Two identical arms join the grip of a pool robot to its body. Datum: the pivot axis; y along the arm, depth inward from the outermost plane of the arm with its cover on.

- Pivot stud: ends at depth 19.5, 11.25 mm across there, with a flat 4.5 mm from its axis. An M5 screw passes through it. The arm must turn with it.
- A swivel ball's face lies at depth 36, and the arm must come close to it.
- Grip: its end lies at depth 42, centred at y 193. It has a socket 35.7 mm along y by 25.7 mm, down to depth 67, and 8 mm pegs enter from both faces at depth 55.
- A separate cover closes the outer face on six 5 mm posts at x ±15 and y 22, 97 and 166. The posts end 12 mm under the outer face. A 14.5 mm boss of the cover, on the pivot axis, holds the M5 screw's nut and ends at depth 16.5.
- Load: 200 N of lift on one arm.
- Sun and pool water; 30,000 a year.

The lift runs from the grip's socket to the pivot stud, and both lie inboard of the arm. So the arm is a hollow shell, open on its outer face, with a tenon that reaches into the grip. It is moulded in ASA for the sun.

The tenon has a 2.2 mm wall and narrows from 35.6 × 25.6 mm at the arm's inner face to 34.9 × 24.9 mm at its tip, so it enters the grip's socket with 0.2 mm of play at the mouth. With 200 N acting about 19 mm from the arm's inner face, it bends with less than 2 MPa. Holes in its two faces take the grip's pegs, and two slides in the mould core them.

At the pivot a boss reaches inward to 0.25 mm from the swivel ball. Its socket has a flat, so stud and arm turn together. Six smaller bosses meet the cover's posts, with wells for screws from the inner side, out of sight.

The arm is 45 mm wide and 238 mm long. Its outer face is bowed to a 760 mm radius.

The model, in build123d:

```python
"""Arm. The pivot axis is Z, which points outward; Z = 0 is the outermost plane with the cover on, so depth is -Z, and the arm's own rim reaches depth 2.9.
PIVOT_X, STUD_X, STUD_END, TENON_X, PEG_X and ARM_X are distances from the robot's middle; Z = 0 lies at ARM_X."""

import math
from build123d import *

WALL, THIN = 3, 2.5  # walls of large and of small mouldings
DRAFT, CORE_DRAFT = 1.0, 0.7  # on walls; on bosses, ribs and bores
RUN = 0.25
PIVOT_X = 184
STUD_D = 11.95
STUD_X = 177
STUD_END = 205.5
BALL_W = 10
ARM_W, ARM_L, ARM_T, ARM_X, ARM_BOW, ARM_BELLY = 45, 193, 27, 225, 760, 75
ARM_CROWN, ARM_KEEL, ARM_WALL, ARM_SEAT, ARM_EDGE = 3.5, 6.5, 2.2, 14, 1.6
ARM_SCREWS = [(u, v) for u in (-15, 15) for v in (22, 97, 166)]
TENON_W, TENON_H, TENON_X, PEG_X, PEG_D = 26, 36, 158, 170, 8
X, Y, Z = Vector(1, 0, 0), Vector(0, 1, 0), Vector(0, 0, 1)
BOTH = (1, -1)
CUT, KEEP = Mode.SUBTRACT, Mode.INTERSECT


def tan(degrees):
    return math.tan(math.radians(degrees))


def rod(at, way, d, length, draft=0.0):
    """A round boss or core pin, d across at its root, that narrows along its way by the draft."""
    plane = Plane(at, z_dir=way)
    if draft:
        return Solid.make_cone(d / 2, d / 2 - length * tan(draft), length, plane)
    return Solid.make_cylinder(d / 2, length, plane)


def pad(at, way, w, h, length, r=0.0, draft=0.0, across=X):
    """A rectangular boss, rib or pocket with round corners, that narrows along its way; w lies along across."""
    with BuildPart() as block:
        with BuildSketch(Plane(at, x_dir=across, z_dir=way)):
            if r >= h / 2:
                SlotOverall(w, h)
            elif r:
                RectangleRounded(w, h, r)
            else:
                Rectangle(w, h)
        extrude(amount=length, taper=draft)
    return block.part.solid()


def arm_z(u, v):
    """Height of the arm's outer face."""
    return math.sqrt((ARM_BOW - ARM_CROWN * (2 * u / ARM_W) ** 2) ** 2 - (v - ARM_BELLY) ** 2) - ARM_BOW


def arm_bow(top, low, keel):
    """A bowed bar from depth top to depth low under the arm's outer face; its underside rises by keel at the edges."""
    half = ARM_W / 2 + 30
    rise, axis = (2 * half / ARM_W) ** 2, Axis((0, ARM_BELLY, -ARM_BOW), X)
    if keel > 0:
        half = ARM_W / 2 + 2
        rise = (2 * half / ARM_W) ** 2
    with BuildPart() as bar:
        with BuildSketch(Plane.XZ.offset(-ARM_BELLY)):
            with BuildLine():
                over = Bezier((-half, -top - ARM_CROWN * rise), (0, -top + ARM_CROWN * rise), (half, -top - ARM_CROWN * rise))
                under = Bezier((half, keel * rise - low), (0, -keel * rise - low), (-half, keel * rise - low))
                Line(over @ 1, under @ 0)
                Line(under @ 1, over @ 0)
            make_face()
        revolve(axis=axis, revolution_arc=36)
    return bar.part.rotate(axis, -18)


def arm_prism(inset, draft=DRAFT):
    """The arm's outline; it narrows toward the body."""
    grow = 24 * tan(draft) - 2 * inset
    return pad((0, ARM_L / 2, 5), -Z, ARM_L + ARM_W + grow, ARM_W + grow, 55, ARM_W, draft, across=Y)


def tenon(inset):
    return pad((0, ARM_L, -22), -Z, TENON_W - 2 * inset, TENON_H - 2 * inset, ARM_X - 22 - TENON_X - inset, 7 - inset, CORE_DRAFT)


def arm_peg_hole(s):
    return rod((s * (TENON_W / 2 - 4), ARM_L, PEG_X - ARM_X), s * X, PEG_D, 60)


def arm_wells():
    """Wells for the cover's screws, and the socket for the stud, with its flat."""
    end = STUD_END - ARM_X
    socket = rod((0, 0, end), -Z, stud_d(STUD_END) + 0.08, 20, -CORE_DRAFT) - pad((0, 10 + 4.55, end), -Z, 20, 20, 20, 0, CORE_DRAFT)
    return [socket] + [rod((u, v, arm_z(u, v) - ARM_SEAT), -Z, 4.8, 20, -CORE_DRAFT) for u, v in ARM_SCREWS]


def stud_d(x):
    return STUD_D - 2 * (x - STUD_X) * tan(CORE_DRAFT)


end = STUD_END - ARM_X
bosses = [rod((0, 0, end + WALL), -Z, 16, 24, -CORE_DRAFT)] + [rod((u, v, arm_z(u, v) - ARM_SEAT + 2), -Z, 8, 22, -CORE_DRAFT) for u, v in ARM_SCREWS]
room = (arm_bow(-6, ARM_T - THIN, ARM_KEEL) & arm_prism(ARM_WALL)) - bosses
with BuildPart() as arm:
    add(arm_bow(0, ARM_T, ARM_KEEL))
    add(arm_prism(0), mode=KEEP)
    fillet(arm.faces().sort_by(Axis.Z)[-1].edges() + arm.faces().sort_by(SortBy.AREA)[-1].edges(), ARM_EDGE)
    add([tenon(0), rod((0, 0, PIVOT_X + BALL_W / 2 + RUN - ARM_X), Z, 15, 7, -CORE_DRAFT)])
    add([room, tenon(ARM_WALL)], mode=CUT)
    add(arm_wells() + [rod((0, 0, end), Z, 5.4, WALL)] + [rod((u, v, arm_z(u, v) - ARM_SEAT), Z, 2.5, 2) for u, v in ARM_SCREWS], mode=CUT)
    add([arm_peg_hole(s) for s in BOTH], mode=CUT)

result = arm.part
```
